- Presses a roller on 1.75 mm filament, against a toothed wheel, and opens under a thumb.
- Datum: the wheel's axis; x right, z up, y along the axis out of the housing.
- Wheel: 11.1 across. Filament: along x at y 8, z 6.4.
- Roller: 623 bearing (3 × 10 × 4) at x 0, z 12.3, centred on y 8. Its pin is 3 × 10; the housing's floor and cover keep it in.
- Pivot: a fixed pin 6 across at x 15.5, z 15.5.
- Spring: 6 outside, 4.2 inside, along x at y 8, z −10.5. Its far end is at x −11. It gives 24 N at 21 long.
- Wanted on the filament: about 40 N. Opening angle: 5°.
- Housing: inside from y 2 to 13, x −11 to 23, z −14.5 to 24. Above z 1.5 its left wall is at x −7, and its upper right corner is cut off from x 23, z 15.5 to x 14.5, z 24. It is open to the right between z −12 and 0, and at the upper left, where x is below −7, over a floor that rises from z 11.5 at x −7 to z 14 at x −15.
- It sits on a motor that reaches about 65 °C in a 25 °C room.
- 6,000 a year.

The spring acts 26 mm from the pivot and the roller 15.5, so 24 N becomes 24 × 26 / 15.5 = 40 N on the filament. That sets the lever's shape: a short arm over the roller, and a long one down to a toe at x 10 with a 3.8 mm peg for the spring.

The long arm is 7 thick. Its weakest place is the 3.6 mm hole where the filament crosses. The bending there is 24 × 16.9 = 406 N mm, over (10.4 − 3.6) × 7² / 6 = 55 mm³, or 7 MPa.

That stress is steady and warm, so the lever is PETG. It is printed flat and solid, so that it bends along its layers.

A pad stands out of the housing's open side for the thumb. Opening by 5° lifts the roller 1.4 mm. Small bosses touch only the bearing's inner ring. The lever is 10.4 wide, with 0.3 play to each side.

The model, in CadQuery:

```python
"""Feeder lever. Its upper arm carries the pinch roller; a thumb on the pad of its lower arm lifts the roller off the filament."""

import cadquery as cq

LEAD_IN = 0.5
LIGHT_PRESS = 0.02
M3 = 3
MOTOR_HOLES = 31
FILAMENT_D = 1.75
FEEDER_FLOOR = 2
FEEDER_T = 13
FEED_Y = 8
WHEEL_MODULE = 0.3
WHEEL_TEETH = 35
WHEEL_R = WHEEL_MODULE * (WHEEL_TEETH + 2) / 2
FEED_Z = WHEEL_R + FILAMENT_D / 2
ROLLER_D = 10
ROLLER_W = 4
ROLLER_RING_D = 5.2
ROLLER_Z = FEED_Z + FILAMENT_D / 2 + ROLLER_D / 2
PIVOT, PIVOT_D, PIVOT_R, LEVER_PLAY = (MOTOR_HOLES / 2, MOTOR_HOLES / 2), 6, 5.2, 0.3
LEVER = [(13, -11.5), (19, -11.5), (27, -10.5), (27, -1.7), (19, -1.7), (19, 15.5), (15, 19), (-10, 19), (-14, 25), (-20, 25), (-20, 15.5), (-15, 15.5), (-7, 13), (-4, 8.5), (12, 8.5)]
LEVER_TOE = [(12, -4), (10, -7), (10, -13.5), (10.6, -13.5)]  # the spring's seat
SPRING_X = (-11, 10)
SPRING_Z = -10.5
PEG_D = 3.8
PEG_L = 2.5
FILAMENT_WAY = 2.4

LEVER_Y = (FEEDER_FLOOR + LEVER_PLAY, FEEDER_T - LEVER_PLAY)
LEVER_T = LEVER_Y[1] - LEVER_Y[0]
ROLLER_GAP = ROLLER_W + 0.8

# the XZ workplane faces -y, so a negative extrusion goes towards +y
side = cq.Workplane("XZ", origin=(0, LEVER_Y[0], 0))
middle = cq.Workplane("XZ", origin=(0, FEED_Y, 0))

lever = (
    side.polyline(LEVER + LEVER_TOE).close().extrude(-LEVER_T)
    .union(side.moveTo(*PIVOT).circle(PIVOT_R).extrude(-LEVER_T))
    .union(cq.Workplane("YZ", origin=(SPRING_X[1], FEED_Y, SPRING_Z)).circle(PEG_D / 2).extrude(-PEG_L))
    .cut(side.moveTo(*PIVOT).circle((PIVOT_D + LEVER_PLAY) / 2).extrude(-LEVER_T))
    .cut(middle.moveTo(0, ROLLER_Z).circle((ROLLER_D + 1) / 2).extrude(ROLLER_GAP / 2, both=True))
    .cut(
        middle.moveTo(-ROLLER_D, 0)
        .rect(ROLLER_D * 3 / 2 + 0.5, ROLLER_Z + 1, centered=False)
        .extrude(ROLLER_GAP / 2, both=True)
    )
)

for face, way in ((FEED_Y - ROLLER_W / 2, -1), (FEED_Y + ROLLER_W / 2, 1)):  # bosses bear on the inner ring only
    boss = cq.Workplane("XZ", origin=(0, face, ROLLER_Z)).circle((ROLLER_RING_D - 0.2) / 2).extrude(-way)
    lever = lever.union(boss)

lever = lever.cut(side.moveTo(0, ROLLER_Z).circle((M3 - LIGHT_PRESS) / 2).extrude(-LEVER_T))

# the filament's way in, with a lead-in at its mouth
way_d = FILAMENT_WAY + 1.2
result = (
    lever.copyWorkplane(cq.Workplane("YZ", origin=(LEVER[1][0], FEED_Y, FEED_Z)))
    .pushPoints([(0, 0)])
    .cskHole(way_d, way_d + 2 * LEAD_IN, 90, depth=LEVER[1][0] - LEVER[-1][0])
)
```
